A spraying drone stands on two skids, and each joins the lower ends of two legs. Positions are from the skid's middle.
- Leg fittings at ±64 mm, each with an 18.1 mm bore, 38 mm long. An M3 bolt crosses each one, 20 degrees off the horizontal.
- Rubber feet with a 16.6 mm bore, 47 mm deep, are pushed over the ends and lift the skid off the ground. They touch it up to 2.5 mm beyond the skid's ends.
- Against tipping, the feet's outer contacts must be at least 400 mm apart.
- Load: 420 N in a 2 g landing, of which one leg may carry 260 N.
- Wet soil, fertiliser and knocks. It must be cheap to replace.
- 4,000 a year.

Between its feet the skid is a beam loaded at two points, so its length sets the stress as well as the stability.

I saw it to 450 mm from 18 mm tube, which fits the leg fittings and stretches the feet by 1.4 mm, so they stay on without glue. The outer contacts are then 455 mm apart.

If the feet touch only at their far ends, the lever to each leg is 164 mm. The foot nearer the heavier leg takes about 225 N, which gives 225 N x 164 mm = 37 N m. With a 1.5 mm wall the section modulus is 296 mm³ and the stress about 125 MPa, under half the yield of 6061-T6.

The two 3.4 mm cross holes lie near the side of the tube, where the bending stress is about a third of its peak. There is nothing else to make: saw, drill in a jig, anodise.

The part in build123d (millimetres):

```python
"""Skid tube. The origin is its middle and y runs along it; x follows the cross bolts, so on the drone it lies 20 degrees off the horizontal."""

from build123d import *

M3_CLEAR = 3.4
LEG_SPAN = 128
LEG_D = 18
LEG_WALL = 1.5
SKID_LENGTH = 450
X_SIDE = Plane((0, 0, 0), (0, 1, 0), (1, 0, 0))  # sketches in y and z


def polygon(points, plane=Plane.XY, radius=0):
    with BuildSketch(plane) as sketch:
        Polygon(*points, align=None)
        if radius:
            fillet(sketch.vertices(), radius)
    return sketch.sketch


def rectangle(x0, x1, y0, y1, plane=Plane.XY, radius=0):
    return polygon([(x0, y0), (x1, y0), (x1, y1), (x0, y1)], plane, radius)


def circles(d, places=((0, 0),), plane=Plane.XY):
    with BuildSketch(plane) as sketch:
        with Locations(*places):
            Circle(d / 2)
    return sketch.sketch


with BuildPart() as tube:
    revolve(rectangle(LEG_D / 2 - LEG_WALL, LEG_D / 2, -SKID_LENGTH / 2, SKID_LENGTH / 2), Axis.Y)
    extrude(circles(M3_CLEAR, [(s * LEG_SPAN / 2, 0) for s in (-1, 1)], X_SIDE), LEG_D, both=True, mode=Mode.SUBTRACT)

result = tube.part
```
